A toy robot dog's front right leg is a hollow shell in two halves, and this is the half next to the body, 200,000 a year. From the leg's axle, x up, y to the rear and z outward from a plane 0.5 mm clear of the torso, the halves meet at z 4 − 0.05x; a driving hub passes in through a 12 mm journal and ends in a hexagon 15 mm across flats, from z 2.05 to 5.75, with 1.1 mm cut off the corner that points 84° from up toward the rear. A 12 mm tube in the other half bears on the hub's end at z 5.75 and keeps it in its seat. The paw hangs from a 15 × 13 mm neck centred at x −49.2, y −11, z 6.3, under a 19 × 17 mm flange, and its sole, 67 mm below the axle, may be pushed sideways with 70 N, while the drive gives 0.4 N m.

This half does the driving, so the hub's seat is its main feature: a hexagonal socket with walls 1.5 mm thick, moulded in one with the 2 mm ABS shell. It is a light press fit and has a lead-in. One corner is filled to match the cut one, so the leg can't go on at a wrong angle.

The drive's 0.4 N m is little for such a socket. The sideways push is the hard case. It tips the hub with 4.7 N m, which over some 12 mm is 390 N, on about 39 mm² of floor round the journal. That is 10 MPa of bearing pressure, safe for ABS.

Two screws alone would not hold the shell. The other side of that couple is the other half's tube, so the push pries the halves apart, and no screw holds them together above the upper one, 14 mm below the axle. When the sole is pushed inward, the 390 N bears on this floor some 6 mm above the axle. Between socket and screw well, 16 mm away, it would bend this shallow half with 6.2 N m. The section modulus there is about 25 mm³, which would make 250 MPa, where ABS bears some 40. So the seam is cemented all round with a solvent cement for ABS, and the screws clamp it while it sets. The leg can't be opened again, and is replaced whole. The rim above the upper screw, about 80 mm long and 0.9 mm wide, then carries the 390 N at some 5 MPa. A 70 N push on the first mouldings must still prove the floor round the socket.

Half of the ankle's opening is in this shell. It grips the paw's neck, and the flange above can't pull through.

A lip 1.3 mm high keeps the halves in line. Two screws go in from this side, where they are least seen, in 4.8 mm wells with 1.8 mm floors. The mould parts on the slanted seam.

CAD program (FreeCAD, mm):

```python
"""Front right inner leg."""

import FreeCAD as App
import Part
from FreeCAD import Vector
import math

WALL = 2.0
DRAFT, CORE_DRAFT = 0.7, 0.55  # on walls; on bosses and in bores
GAP, PRESS = 0.1, 0.08  # between a piece and its pocket; interference of a press fit
LIP_HEIGHT = 1.3
LIP_INSET = 1.08  # the rim outside the lip is cemented to the other half
ROOT_INSET = 1.5  # bosses and ribs end inside the wall
PASS_D = 2.5
WELL_D, WELL_TUBE_D, WELL_FLOOR = 4.8, 7.4, 1.8  # the well that hides a screw's head
BODY_PITCH = 6
LEG_SEAM = 4
LEG_SEAM_SLOPE = -0.05
LEG = ((-50, -25, 4, -7, 19, 2.6, 2.6, 0, 0), (-48.5, -26.5, 5.5, -8, 20.5, 2.6, 2.6, 0, 0), (-46, -27, 5.5, -8, 20.5, 2.6, 2.6, 0, 0),
       (-41.5, -25, 6, -7.5, 20.5, 2.6, 2.6, 0.5, 2), (-37, -22.5, 7.5, -6, 20, 2.6, 2.6, 1.5, 5.5), (-35.5, -21.7, 7.5, -2, 17.3, 3, 2.4, 1.5, 5.5),
       (-33, -20, 8, -0.5, 17, 3.3, 2.4, 1.5, 5), (-25, -17.7, 12, 0, 17, 3.5, 2.4, 0.5, 2), (-13, -16.5, 16.5, 0, 17.5, 4, 2.3, 0, 0),
       (0, -18.5, 19, 0, 17, 4, 2.2, 0, 0), (12, -16, 14.5, 0, 13.5, 4, 2.2, 0, 0), (18, -6.5, 6, 0, 7.5, 4, 2.2, 0, 0))
ANKLE = (-49.2, -11, 6.3)
LEG_SCREWS = ((-14, 0), (-40, -4))  # x, y of the upper screw, then of the lower
HUB_D = 12
HUB_AF = 15
HUB_FLANGE = 3.7
HUB_KEY = 1.1  # cut off one corner of its hexagon, so that it enters the leg one way only
PAW_NECK = (15, 13)
Z = Vector(0, 0, 1)
DOWN = Vector(0, 0, -1)
SLOPE = math.tan(math.radians(DRAFT))


def spline_row(rows, t):
    """The row at t on the smooth curve (a cubic B-spline) that has these rows as its cage."""
    knots, k = [0, 0, 0, *range(len(rows) - 2), *[len(rows) - 3] * 3], min(int(t), len(rows) - 4)
    near = list(rows[k:k + 4])
    for level in (1, 2, 3):
        for j in range(3, level - 1, -1):
            share = (t - knots[j + k]) / (knots[j + k + 4 - level] - knots[j + k])
            near[j] = [a + share * (b - a) for a, b in zip(near[j - 1], near[j])]
    return near[3]


def evenly(rows, strides, count):
    """So many rows at even steps along the given ones."""
    run = [0]
    for stride in strides:
        run.append(run[-1] + stride)
    spots, i = [], 0
    for k in range(count):
        s = run[-1] * k / count
        while run[i + 1] <= s:
            i += 1
        spots.append([a + (b - a) * (s - run[i]) / strides[i] for a, b in zip(rows[i], rows[i + 1])])
    return spots


def loop(points):
    curve = Part.BSplineCurve()
    curve.interpolate(Points=[Vector(*p) for p in points], PeriodicFlag=True,
                      Parameters=[float(k) for k in range(len(points) + 1)])
    return Part.Wire([curve.toShape()])


def section(count, x, y0, y1, z0, mid, z1, low, high, lean=0.0, arch=0.0):
    """A rounded outline across X, widest at mid; low and high say how full it is (2: an ellipse)."""
    fine = []
    for degree in range(361):
        across, up = math.sin(math.radians(degree)), -math.cos(math.radians(degree))
        power, depth = (high, z1 - mid) if up > 0 else (low, mid - z0)
        r = (abs(across) ** power + abs(up) ** power) ** (-1 / power)
        fine.append((x + lean * r * across + arch * (r * up) ** 2, (y0 + y1) / 2 + (y1 - y0) / 2 * r * across, mid + depth * r * up))
    return loop(evenly(fine, [math.dist(a, b) for a, b in zip(fine, fine[1:])], count))


def body(rows, inset=0.0, domed=(True, True), count=28):
    """A smooth solid along X in a cage of rows (x, y0, y1, z0, mid, z1, low, high, ...); inset shrinks it by a wall."""
    last, cage = len(rows) - 1, []
    for k, row in enumerate(rows):
        before, after, row = rows[max(k - 1, 0)], rows[min(k + 1, last)], list(row)
        tip = (k == 0 and domed[0]) - (k == last and domed[1])
        for i, way in ((1, 1), (2, -1), (3, 1), (5, -1)):
            slope = abs(after[i] - before[i]) / (after[0] - before[0])
            row[i] += way * inset * (math.hypot(1, slope) - slope * abs(tip))
        row[0] += tip * inset
        cage.append(row)
    tips = [[r[0], *[(r[1] + r[2]) / 2] * 2, *[r[4]] * 3, *r[6:]] for r in (cage[0], cage[-1])]
    cage = tips[:1] * domed[0] + cage + tips[1:] * domed[1]
    start, end = 0.02 * domed[0], len(cage) - 3 - 0.02 * domed[1]
    fine = [spline_row(cage, start + (end - start) * k / 1000) for k in range(1001)]
    strides = [math.hypot(b[0] - a[0], max(abs(b[i] - a[i]) for i in (1, 2, 3, 5))) for a, b in zip(fine, fine[1:])]
    steps = 4 * len(cage)
    sections = [section(count, *row) for row in [*evenly(fine, strides, steps), fine[-1]]]
    return Part.makeLoft(sections, True, False, False, 8)


def pin(at, way, d, length, draft=0.0):
    """A round feature, d across at its start, that widens by the draft on its way."""
    if not draft:
        return Part.makeCylinder(d / 2, length, at, way)
    return Part.makeCone(d / 2, d / 2 + length * math.tan(math.radians(draft)), length, at, way)


def hexagon(z0, z1, af, draft=0.0, turn=0.0, key=0.0):
    """A corner lies on the x axis, before the turn; key is cut off that corner."""
    outlines = []
    for z, size in ((z0, af), (z1, af + 2 * abs(z1 - z0) * math.tan(math.radians(draft)))):
        r = size / math.sqrt(3)
        if key:
            points = [Vector(r - key, -key * math.sqrt(3), z), Vector(r - key, key * math.sqrt(3), z)]
        else:
            points = [Vector(r, 0, z)]
        for k in range(1, 6):
            angle = math.radians(60 * k)
            points.append(Vector(r * math.cos(angle), r * math.sin(angle), z))
        outlines.append(Part.makePolygon(points + points[:1]))
    return Part.makeLoft(outlines, True, True).rotated(Vector(0, 0, 0), Z, turn)


def past_ridge(inset, reach=45):
    """All that lies beyond the ankle's face, which falls by the draft to both sides of the parting."""
    x, y, z = ANKLE[0] + inset, ANKLE[1] - reach, ANKLE[2]
    points = [Vector(x + reach * SLOPE, y, z - reach), Vector(x, y, z), Vector(x + reach * SLOPE, y, z + reach),
              Vector(x - 20, y, z + reach), Vector(x - 20, y, z - reach)]
    return Part.Face(Part.makePolygon(points + points[:1])).extrude(Vector(0, 2 * reach, 0))


def well(at, way, pass_d=PASS_D, depth=45):
    """A screw's hole through the floor at the joint, and the well for its head beyond."""
    return [pin(at, way, pass_d, WELL_FLOOR + 1), pin(at + way * WELL_FLOOR, way, WELL_D, depth, CORE_DRAFT)]


def inside(skin, features):
    """Bosses and ribs, cut off where they reach into the wall."""
    return [solid for feature in features for solid in feature.common(skin).Solids]


LEG_PARTING = App.Placement(Vector(0, 0, LEG_SEAM), App.Rotation(Vector(0, 1, 0), -math.degrees(math.atan(LEG_SEAM_SLOPE))))
HUB_TOP = WALL + 0.05 + HUB_FLANGE
HUB_TURN = 90 - BODY_PITCH  # the key points to the waist


def leg_joints():
    return [Vector(x, y, LEG_SEAM + LEG_SEAM_SLOPE * x) for x, y in LEG_SCREWS]


def from_parting(z0, z1, x0=-200, x1=200):
    slab = Part.makeBox(x1 - x0, 400, z1 - z0, Vector(x0, -200, z0))
    return slab.transformed(LEG_PARTING.toMatrix())


def leg(inset):
    rows = [(x, y0, y1, z0, LEG_SEAM + LEG_SEAM_SLOPE * x, z1, *rest) for x, y0, y1, z0, z1, *rest in LEG]
    return body(rows, inset, (False, True), 44).cut(past_ridge(inset))


def leg_lip(inset, height):
    return leg(inset).common(from_parting(-0.4, height, ANKLE[0] + 7 - height, 30))


def ankle_hole():
    width, height = [v + 2 * GAP for v in PAW_NECK]
    x, y, z = ANKLE
    hole = Part.makeBox(WALL + 2.6, width, height, Vector(x - 2, y - width / 2, z - height / 2))
    return hole.makeFillet(2, [e for e in hole.Edges if e.BoundBox.XLength > 1])


def inner_leg():
    shell = leg(0).common(from_parting(-30, 0))
    shell = shell.fuse(leg_lip(LIP_INSET, LIP_HEIGHT))
    shell = shell.cut(leg(WALL))
    # The hub's socket, a tight taper with a lead-in, and the screws' wells
    shell = shell.fuse(hexagon(HUB_TOP - 0.2, ROOT_INSET, HUB_AF + 3, DRAFT, HUB_TURN))
    shell = shell.fuse(inside(leg(ROOT_INSET), [pin(at, DOWN, WELL_TUBE_D, 16, DRAFT) for at in leg_joints()]))
    socket = [hexagon(z, HUB_TOP, HUB_AF - PRESS / 2, draft, HUB_TURN, HUB_KEY - GAP)
              for z, draft in ((HUB_TOP - HUB_FLANGE, CORE_DRAFT), (HUB_TOP - 0.8, 30))]
    shell = shell.cut([*socket, pin(DOWN, Z, HUB_D + 2 * GAP, 4), ankle_hole()])
    return shell.cut([cut for at in leg_joints() for cut in well(at, DOWN, depth=16)])


result = inner_leg()
Part.show(result)
```
